On each side of a small robot's hinge, a hub sits in the arm's cheek. A screw keeps one of them; nothing yet keeps the other. Design what holds it in, the same for both sides, and make it look finished, because it is in plain view.

Measured along the hinge from the middle of the joint: the cheek has a round seat, 19 mm across, with its floor at 21.7 mm; the cheek's outer face is at 23 mm. The hub's flange, 16.4 mm across, lies on that floor and is 1 mm thick. Beyond it the hub is 13.8 mm across and ends at 23.3 mm. Your piece turns with both. It has no steady load; it only has to stop the hub from walking out. Fitting is from outside, by hand, without glue or screws. Indoors, handled by children. We build 30,000 a year.

A stepped ring does both jobs. Its lower bore, 16.6 mm, passes over the flange; above 22.7 mm it steps in to 14 mm, so a lip lies over the flange and traps it. The lip clears the hub by 0.1 mm a side.

The ring presses into the cheek's seat. It is 19.04 mm across, with eight crush ribs, 0.1 mm high, that take up the moulding scatter of both pieces. A chamfer of 0.3 mm starts it straight. The seat is only 1.3 mm deep, so the ribs end at 23 mm, level with the cheek.

It rises to 24.3 mm, 1 mm past the hub's end, and the outer edge is rounded by 0.7 mm for small hands. The upper bore opens slightly outward, so it leaves the mould freely. I mould it in ABS, coloured through.

The model, in OpenSCAD:

```openscad
// Pivot ring.

$fn = 96;

PLAY = 0.1;
PRESS = 0.04;
CRUSH = 0.1;
CRUSH_D = 0.8;
CHEEK_SEAT = 21.7;
RING_D = 19;
RING_BORE = 14;
RING_TOP = 24.3;
HUB_FLANGE = 16.4;

// Ribs on a plug of diameter d that take up the scatter of a press fit.
module crush_ribs(d, z0, z1, count) {
    radius = d / 2 + CRUSH - CRUSH_D / 2;
    for (k = [0 : count - 1])
        rotate([0, 0, (k + 0.5) * 360 / count])
            translate([radius, 0, z0])
                cylinder(d = CRUSH_D, h = z1 - z0);
}

module pivot_ring() {
    out = (RING_D + PRESS) / 2;
    step = CHEEK_SEAT + 1;
    round_r = 0.7;

    rotate_extrude()
        polygon(concat(
            [
                [HUB_FLANGE / 2 + PLAY, CHEEK_SEAT],
                [out - 0.3, CHEEK_SEAT],
                [out, CHEEK_SEAT + 0.3]
            ],
            [for (a = [0 : 5 : 90])
                [out - round_r + round_r * cos(a), RING_TOP - round_r + round_r * sin(a)]],
            [
                [RING_BORE / 2 + 0.2, RING_TOP],
                [RING_BORE / 2, step],
                [HUB_FLANGE / 2 + PLAY, step]
            ]
        ));
    crush_ribs(2 * out, CHEEK_SEAT + 0.3, CHEEK_SEAT + 1.3, 8);
}

pivot_ring();
```
